When a fitter lifts this roller bearing, something has to stop its inner ring and rollers, about 8 kg together, from sliding out of the open end of the outer ring. The part goes in last, through a 207 mm bore, and seats in a groove 211 mm in diameter and 1.6 mm wide with R0.5 roots, whose inner wall is 4 mm from the end face. It has to catch rollers whose outer edges run at 207 mm diameter and have R1 corners, and stay clear of the 170 mm inner ring. It sees no working thrust, only handling, then gear oil at up to 100 °C. Quantity: 3,000 a year.

The load is only about 80 N, but the part must shrink to pass a 207 mm bore and then open into a 211 mm groove. A split ring of spring steel does both. It is coiled on edge from flat wire and blackened, with one section and one radius throughout.

The wire is 1.5 mm thick, for 0.1 mm of play in the groove, and 5 mm high. Of that height, 2 mm sits in the groove and 3 mm stands in front of the rollers, well past their R1 corners. In the groove, the inside diameter is 201 mm, far clear of the inner ring. R0.5 edges match the groove's roots.

In its groove the ring covers 350° and the gap is about 18 mm; closed to pass the bore, about 5 mm remains, so the ends don't meet. Coiled to exactly 211 mm, it would lie in the groove without pressing outward. So it is coiled 12° further open, and the program draws it in this free state: a gap of 22°, or about 41 mm, and an outside diameter of about 218 mm. Closing it from there to 207 mm bends the wire to about 270 MPa, which spring steel takes easily. It has no lugs, so taking it out needs a pick at the gap.

CAD program (CadQuery, mm):

```python
"""Retaining ring, drawn free, as coiled, not as it sits in its groove."""

import cadquery as cq

SNAP_T = 1.5  # flat wire of the retaining ring
SNAP_H = 5
SNAP_GAP = 10  # degrees, in the groove: lets the ring close to less than the raceway
SNAP_FREE = 12  # degrees by which the free ring opens further, so that it presses into its groove
SNAP_GROOVE_D = 211
SNAP_R = 0.5  # the wire's edges and the groove's roots
SNAP_MEAN_R = (SNAP_GROOVE_D - SNAP_H) / 2  # in the groove
FREE_ARC = 360 - SNAP_GAP - SNAP_FREE
FREE_MEAN_R = SNAP_MEAN_R * (360 - SNAP_GAP) / FREE_ARC  # the same length of wire

section = (
    cq.Sketch()
    .push([(FREE_MEAN_R, 0)])
    .rect(SNAP_H, SNAP_T)
    .reset()
    .vertices()
    .fillet(SNAP_R)
    .reset()
)

ring = (
    cq.Workplane("XZ")
    .placeSketch(section)
    .revolve(FREE_ARC, (0, 0, 0), (0, 1, 0))
)

result = ring
```
